We need the cover over a wheel at the corner of a transport vehicle. x and y run from the vehicle's centre, z from the floor, in mm.

- Wheel: 406 across, 216 wide, axle at x = -955, z = 203, middle at y = 692. Its outer edge can rise by 14.
- Inboard, the cover is joined to a 5 thick steel frame whose edge is at y = 665 and underside at z = 428. That edge runs from x = -1205 to -803.
- At the end it rests on a steel plate with its upper edge at z = 428 and outer face at x = -1207. Its upper edge turns the corner at 45 degrees from (-1207, 778) to (-1173, 812), then runs along y = 812 to x = -1131. Below z = 92 the plate's corner goes on to (-1154, 831), then runs along y = 831.

Toward the vehicle's middle, cover the wheel's upper quarter down to z = 380 or lower; a cabinet begins at x = -650. Someone may lean on the outer edge with 200 N. People's hands reach all its edges. We build 80 a year, painted together with the vehicle's frame.

The cover is a sheet with one bend, so I laser-cut and fold it from 3 mm mild steel S235, which welds to both neighbours.

The flat lies on the end plate at z = 428, which leaves 22 over the wheel and 8 when its outer edge is up. It is 166 wide, from the frame's edge to y = 831. A corner of 53 x 53 is cut off to follow the end plate.

At x = -803, where the frame ends, a 77 mm lip folds down at 48 degrees. It reaches z = 372 and covers the wheel's upper quarter, about 100 short of the cabinet. It also stiffens the free end. The inside bend radius is 3.

Leaning with 200 N at the outer edge gives 200 x 166 = 33 N m. If only half of the 404 mm long root shares it, that is about 110 MPa.

The outline has a 0.4 mm chamfer on both sides, since hands reach it and the sheet is too large to tumble.

The part in build123d (millimetres):

```python
"""Right fender. x and y run from the vehicle's centre; z = 0 is the underside of the flat, 428 above the floor."""

import math
from build123d import *

BODY_X, BODY_Y = 1207, 831  # outer faces of the end plates and the fenders
CORNER_Y = 778
TOP_OUT_Y = 665
FENDER_T, FENDER_X, FENDER_LIP, FENDER_SLOPE = 3, 803, 77, 48
EDGE_BREAK = 0.4  # ground off the free cut edges of plates that are too large to tumble


def polar(radius, angle):
    return radius * math.cos(math.radians(angle)), radius * math.sin(math.radians(angle))


def folded(points, thickness, radius, plane=Plane.XY):
    """The section of a folded sheet: the points run along one face, and the metal lies to their left."""
    spots = [Vector(*p) for p in points]
    ways = [(b - a).normalized() for a, b in zip(spots, spots[1:])]
    lefts = [Vector(-w.Y, w.X) for w in ways]
    mitres = [lefts[0], *((a + b) / (1 + a.dot(b)) for a, b in zip(lefts, lefts[1:])), lefts[-1]]
    backs = [p + m * thickness for p, m in zip(spots, mitres)]
    with BuildSketch(plane) as section:
        Polygon(*spots, *backs[::-1], align=None)
        for face, back, a, b in zip(spots[1:], backs[1:], ways, ways[1:]):
            outer, inner = (face, back) if a.cross(b).Z > 0 else (back, face)
            fillet(section.vertices().sort_by_distance(inner)[0], radius)
            fillet(section.vertices().sort_by_distance(outer)[0], radius + thickness)
    return section.sketch


def sheet_sides(sheet):
    """The faces of both sides of a sheet, followed round its bends."""
    faces = sheet.faces().sort_by(SortBy.AREA)
    sides = faces[-2:]
    for side in sides:
        for edge in side.outer_wire().edges():
            sides.extend([f for f in faces if f not in sides and edge in f.edges() and f.normal_at(edge @ 0.5).get_angle(side.normal_at(edge @ 0.5)) < 1])
    return sides


def outline_edges(sheet):
    """The cut edges round a flat or folded sheet, on both its sides."""
    edges = [edge for side in sheet_sides(sheet) for edge in side.outer_wire().edges()]
    return ShapeList(edge for edge in edges if edges.count(edge) == 1)


def break_edges(edges, size):
    """Chamfers cut edges of the piece that is being built; a size of 0 leaves it as it comes from laser and brake."""
    if size:
        chamfer(edges, size)


edge = EDGE_BREAK
hand = -1
edge = edge

lip = polar(FENDER_LIP, -FENDER_SLOPE)
with BuildPart() as sheet:
    section = folded([(lip[0] - FENDER_X, lip[1] + FENDER_T), (-FENDER_X, FENDER_T), (-BODY_X, FENDER_T)], FENDER_T, FENDER_T, Plane.XZ.offset(TOP_OUT_Y))
    extrude(section, amount=BODY_Y - TOP_OUT_Y, dir=(0, -1, 0))
    with BuildSketch():
        Polygon((-BODY_X, -CORNER_Y), (-BODY_X, -BODY_Y), (BODY_Y - CORNER_Y - BODY_X, -BODY_Y), align=None)
    extrude(amount=FENDER_T, mode=Mode.SUBTRACT)
    break_edges(outline_edges(sheet.part), edge)
    if hand < 0:
        mirror(about=Plane.XZ, mode=Mode.REPLACE)

result = sheet.part
```
